Two small nozzles lift dirt through a pool cleaner by blowing water up its suction tube. Design the nozzle; both are the same, so the year's need is 200,000.

Each stands on a flat PVC face, over a 7.1 mm hole through a 3 mm wall, with pressurised water below. The face is 14 mm wide. The hole's axis is parallel to the suction tube's and 21.5 mm from it, and the tube is 57 mm across inside. Leaves and grit rise past the nozzle and must not catch on it.

Water arrives at 1.4 to 2.2 bar, and each nozzle should pass 8 to 13 l/min in a straight, solid jet. It must stay tight and in place for good in chlorinated water.

Flow fixes the bore. At 1.4 bar water leaves at 16.7 m/s and at 2.2 bar at 21 m/s, so a 3.4 mm bore passes about 9 to 11 l/min. The passage narrows steadily from 4.8 mm at the foot, then runs straight for the last 3 mm to steady the jet.

A 7 mm spigot, 3 mm long, fills the hole, and a 9 mm shoulder sits on the face and sets the height. The nozzle is PVC like its seat, so the two can be cemented. Full pressure under the spigot pushes with only 0.22 × 38.5 = 8.5 N.

Outside, the body tapers from 9 to 6.2 mm over its 14 mm height, which gives leaves no edge to hang on. The bore widens toward the spigot, so the injection mould needs a single core pin from that end.

CAD program (build123d, mm):

```python
"""Venturi jet. ."""

from build123d import *

DUCT_T = 3
JET_D = 9
JET_SPIGOT_D = 7
JET_H = 14
VENTURI_BORE = 3.4


def outline(points, plane=Plane.XY, radius=0):
    """A closed sketch of straight lines."""
    with BuildSketch(plane) as sketch:
        Polygon(*points, align=None)
        if radius:
            fillet(sketch.vertices(), radius)
    return sketch.sketch


def turn(points, at=Plane.XY, mode=Mode.ADD):
    """Revolves (r, z) points about the normal of a plane."""
    revolve(outline(points, Plane(at.origin, x_dir=at.x_dir, z_dir=-at.y_dir)), Axis(at.origin, at.z_dir), mode=mode)


with BuildPart() as part:
    turn([(2.4, -DUCT_T), (JET_SPIGOT_D / 2 - 0.3, -DUCT_T), (JET_SPIGOT_D / 2, 0.5 - DUCT_T), (JET_SPIGOT_D / 2, 0), (JET_D / 2, 0), (JET_D / 2 - 0.1, 2),
          (VENTURI_BORE / 2 + 1.4, JET_H), (VENTURI_BORE / 2, JET_H), (VENTURI_BORE / 2, JET_H - 3)])

result = part.part
```
